This part holds a lens's five front glass groups (123 g) and slides with the inner tube. Distances run forward from the tube's front face.

- Tube: M57 x 0.5 thread to -3.5 mm, relief to -4.4 mm, then a 56.0 mm centring bore.
- Rear glass seats at -30.2 mm; its clear diameter is 28.6 mm.
- Glass and spacers need bores of 32 mm to -20.0, 37 mm to -12.3, 45 mm to -2.9 and 50 mm to +6.3 mm. Each spacer uses the bore of the glass ahead of it. Glass is 0.04 mm under its bore.
- A retainer, M52 x 0.5 and 2.5 mm long, presses at +6.3 mm.
- The iris plate ends at -31.15 mm.
- A 58.2 mm bore surrounds the front. From +8.5 mm the cell must pass a 57 mm ring, and at infinity it must reach into that ring, which starts at +13.1 mm.
- 2,000 a year.

Five glass groups must share one axis, so all the bores and the outside pilot are turned in one chucking, from 6061 aluminium, then anodised black.

The bores step from 32 to 50 mm. Each step ends about 0.2 mm short of the glass face there, so the next spacer rests on glass and not on the step. Chamfers lead each group in. A 0.8 mm lip with a 28.6 mm opening carries the stack.

A thread centres poorly. A 55.95 mm pilot, 0.05 mm under the tube's bore, does that job, and a 57.9 mm flange stops on the tube's face. Behind the pilot the outside follows the bores, leaving 1.2 mm walls to save weight.

The 56.4 mm mouth runs to +14 mm, so it already lies inside the front ring at infinity, with 0.3 mm a side. Two notches in its rim turn the cell.

The part in FreeCAD (millimetres):

```python
"""Front cell. z = 0 is its rear end, 31 mm behind the tube's front face, and z runs forward.

Z_TUBE and Z_FRONT_CELL are the places of the tube's and the cell's rear ends along the whole lens.
"""

from math import copysign, sqrt
import FreeCAD as App
import Part
from FreeCAD import Vector

Z_TUBE = 13.4
Z_FRONT_CELL = 41.4
FRONT_D = 80
SLIP = 0.05
BASE_SEAT = 56
NOTCH_W, NOTCH_DEPTH = 1.5, 0.8
FRONT_CELL_THREAD = 57
FRONT_RETAINER_D = 52
INNER_RELIEF = 0.2
OUTER_RELIEF = 1.1
TUBE_L = 59
GROUPS = {1: (50, (48, 44), (1400, 50.6), (3.2,)),
          2: (45, (43.4, 42.6), (103, -153), (5.8,)),
          3: (37, (35.2, 30.6), (30.2, 158, 39.7), (6.8, 2.4)),
          4: (32, (29.6, 27.4), (-117, 24.9), (2,)),
          5: (32, (28.2, 28.6), (900, -58.8), (3.9,))}
SPACER_L = {1: 1.2, 2: 7.4, 3: 1.1, 4: 1.1}  # behind each group
CELL_LIP = 0.8
FRONT_CELL_L = 45
MOUTH_D = 56.4


def outline(corners):
    """A half section as (radius, 0, z), from corners (diameter, z) or (diameter, z, chamfer)."""
    spots, points = [Vector(c[0] / 2, 0, c[1]) for c in corners], []
    for k, (corner, spot) in enumerate(zip(corners, spots)):
        beside = (spots[k - 1], spots[(k + 1) % len(spots)])
        points += [spot + (b - spot).normalize() * corner[2] for b in beside] if corner[2:] else [spot]
    return points


def turned(corners):
    points = outline(corners)
    section = Part.Face(Part.makePolygon(points + points[:1]))
    return section.revolve(Vector(0, 0, 0), Vector(0, 0, 1), 360)


def steps(z, *lands):
    """The corners of a stepped face that starts at z; a land is (diameter, z at its end), with or without a chamfer there."""
    starts = [z] + [land[1] for land in lands]
    return [corner for start, land in zip(starts, lands) for corner in ((land[0], start), land)]


def sag(radius, r):
    return radius - copysign(sqrt(radius ** 2 - r ** 2), radius)


def glass_height(number):
    """A group's height from seat to seat."""
    _, (front_seat, rear_seat), (front, *_, rear), thicknesses = GROUPS[number]
    return sum(thicknesses) + sag(rear, rear_seat / 2) - sag(front, front_seat / 2)


SEAT = {5: Z_FRONT_CELL + CELL_LIP}
for number in (4, 3, 2, 1):
    SEAT[number] = SEAT[number + 1] + glass_height(number + 1) + SPACER_L[number]
TOP = {number: SEAT[number] + glass_height(number) for number in GROUPS}
STEP = {number: round(TOP[number] - Z_FRONT_CELL - 0.2, 1) for number in (1, 2, 3, 4)}  # the front cell's bores end short of the spacers
BORE, CLEAR = ({number: group[k] for number, group in GROUPS.items()} for k in (0, 1))
CELL_SHOULDER = Z_TUBE + TUBE_L - Z_FRONT_CELL
FRONT_CELL = [(34.4, 0, 0.3), (34.4, 9), (39.4, 10), (39.4, 16.5), (47.4, 17.5), (47.4, 23), (BASE_SEAT - SLIP, 24, 0.3), (BASE_SEAT - SLIP, 27.2),  # pilot
              (FRONT_CELL_THREAD, 27.2, 0.3), (FRONT_CELL_THREAD, CELL_SHOULDER - 1.3),
              *steps(CELL_SHOULDER - 1.3, (FRONT_CELL_THREAD - OUTER_RELIEF, CELL_SHOULDER), (57.9, 32.2), (53, 35.2), (MOUTH_D, FRONT_CELL_L), (MOUTH_D - 1.6, 40.4),
                     (FRONT_RETAINER_D, STEP[1] + 0.4), (FRONT_RETAINER_D + INNER_RELIEF, STEP[1] - 0.5)),
              (BORE[1], STEP[1] - 0.5, 0.7), *[corner for n in (2, 3, 4) for corner in ((BORE[n - 1], STEP[n]), (BORE[n], STEP[n], 0.4))],  # a lead-in at each bore
              (BORE[5], CELL_LIP), *steps(CELL_LIP, (CLEAR[5][1], 0))]

notch = Part.makeBox(FRONT_D, NOTCH_W, 2 * NOTCH_DEPTH, Vector(-FRONT_D / 2, -NOTCH_W / 2, FRONT_CELL_L - NOTCH_DEPTH))

result = turned(FRONT_CELL).cut(notch)
Part.show(result)
```
